- On a robot's take-out tool: carries a clamping cylinder and the block that holds the nest, out to one side of the stem.
- Datum: tool axis at the robot's flange; x forward, z up.
- Stem block: face at y −40, M6 threads at x 301, z −15 and 17.
- Cylinder, 40 mm square: front face at x 264, axis at y −142, z −5, M5 threads on a 26 square. Its 18 mm plunger passes forward.
- Nest block: rear face at x 324, two M6 screws from the front at y −99 and −65, z −6.
- A 24 mm tube bundle is clipped on top near y −135.
- The cylinder pushes 220 N against an anvil on the nest at y −157; the force comes back through the nest block.
- The wrist has little torque to spare.
- One per tool, up to 3,000 a year, in small lots.

Small lots rule out a casting tool, so I start from 60 mm square bar of 6061-T6, sawn 130 mm long, mill both ends square to 126 mm, and mill the rest.

The clamping force runs in a loop from cylinder to anvil and back through the nest block. The anvil stands 75 mm further out than the nest block's middle, so the force bends the bracket with 220 × 0.075 = 16.5 N m. Even if the 8 mm wall behind the nest block, 60 mm high, took that alone, it would see 16 500 / (60 × 8² / 6) = 26 N/mm², about a tenth of what 6061-T6 yields at. The solid 46 mm at the outer end holds the cylinder. Its screws sit in counterbores 40 mm deep, so 30 mm screws do. A 20 mm hole clears the plunger by 1 mm all round.

Between there and the stem I cut a pocket from below, 48 x 72 x 55 mm, which takes about 0.5 kg off the wrist. It leaves 8 mm walls where the nest block and stem block are screwed on, a 5 mm roof and a 4 mm rear wall. The stem screws go in through the pocket. Beyond y −124 the top is bevelled at 24°, and the bundle's clip is screwed to the slope.

The part in OpenSCAD (millimetres):

```openscad
// Cylinder bracket.

$fn = 96;
EPS = 0.1;

PITCH_6 = 1;
CLEAR_5 = 5.5;
CLEAR_6 = 6.6;

BLOCK_W = 80;
// the cylinder bracket; its top falls away beyond the knee
LEFT_X = [264, 324];
LEFT_Y = [-166, -BLOCK_W / 2];
LEFT_Z = [-25, 35];
LEFT_KNEE = -124;
LEFT_SLOPE = 24;
RAIL_Z = -5;
FOOT_Y = [-112, -52];
FOOT_Z = [-16, 4];
LEFT_CLIP = [20, -12];  // on the slant, from the middle of the knee

END_CYLINDER_HOLES = 26;
END_CYLINDER_AT = [-142, RAIL_Z];  // y, z
LEFT_SCREWS = [for (z = [-15, 17]) [301, z]];  // x, z
FOOT_SCREWS = [for (s = [-1, 1]) [(FOOT_Y[0] + FOOT_Y[1]) / 2 + s * 17, (FOOT_Z[0] + FOOT_Z[1]) / 2]];  // y, z
LEFT_WALL = 8;

LEFT_W = LEFT_X[1] - LEFT_X[0];
LEFT_MID = (LEFT_X[0] + LEFT_X[1]) / 2;
POCKET = [48, 72];
POCKET_R = 10;
POCKET_ROOF = 5;


// A hole down from the origin, open at its mouth.
module hole(d, depth) {
    translate([0, 0, -depth])
        cylinder(d = d, h = depth + EPS);
}

// A blind thread, with the drill's point behind it.
module tapped(d, pitch, depth) {
    drill = d - pitch;
    deep = depth + 2 * pitch;
    rotate_extrude()
        polygon([
            [0, EPS], [0, -deep - drill / 2 * tan(20)],
            [drill / 2, -deep], [drill / 2, -depth],
            [d / 2, -depth], [d / 2, EPS]
        ]);
}

// Places children on the right face, at y and z, looking along +x.
module on_right(p) {
    translate([LEFT_X[1], p[0], p[1]])
        rotate([0, 90, 0])
            children();
}

module block() {
    translate([LEFT_X[0], 0, 0])
        rotate([90, 0, 90])
            linear_extrude(LEFT_W)
                polygon([
                    [LEFT_Y[0], LEFT_Z[0]],
                    [LEFT_Y[1], LEFT_Z[0]],
                    [LEFT_Y[1], LEFT_Z[1]],
                    [LEFT_KNEE, LEFT_Z[1]],
                    [LEFT_Y[0], LEFT_Z[1] - (LEFT_KNEE - LEFT_Y[0]) * tan(LEFT_SLOPE)]
                ]);
}

module pocket() {
    translate([LEFT_MID - 2, LEFT_Y[1] - LEFT_WALL - POCKET[1] / 2, LEFT_Z[0] - EPS])
        linear_extrude(LEFT_Z[1] - LEFT_Z[0] - POCKET_ROOF + EPS)
            offset(r = POCKET_R)
                square([POCKET[0] - 2 * POCKET_R, POCKET[1] - 2 * POCKET_R], center = true);
}

difference() {
    block();
    pocket();

    // cylinder screws
    for (y = [-1, 1], z = [-1, 1])
        on_right(END_CYLINDER_AT + [y, z] * END_CYLINDER_HOLES / 2) {
            hole(CLEAR_5, LEFT_W + EPS);
            hole(10, 40);
        }

    // jaw
    on_right(END_CYLINDER_AT)
        hole(20, LEFT_W + EPS);

    // nest block
    for (p = FOOT_SCREWS)
        on_right(p)
            hole(6, LEFT_WALL + EPS);

    // stem block
    for (p = LEFT_SCREWS)
        translate([p[0], LEFT_Y[1], p[1]])
            rotate([-90, 0, 0])
                hole(CLEAR_6, LEFT_WALL + EPS);

    // clip screw
    translate([LEFT_MID, LEFT_KNEE, LEFT_Z[1]])
        rotate([LEFT_SLOPE, 0, 0])
            translate(LEFT_CLIP)
                tapped(6, PITCH_6, 11);
}
```
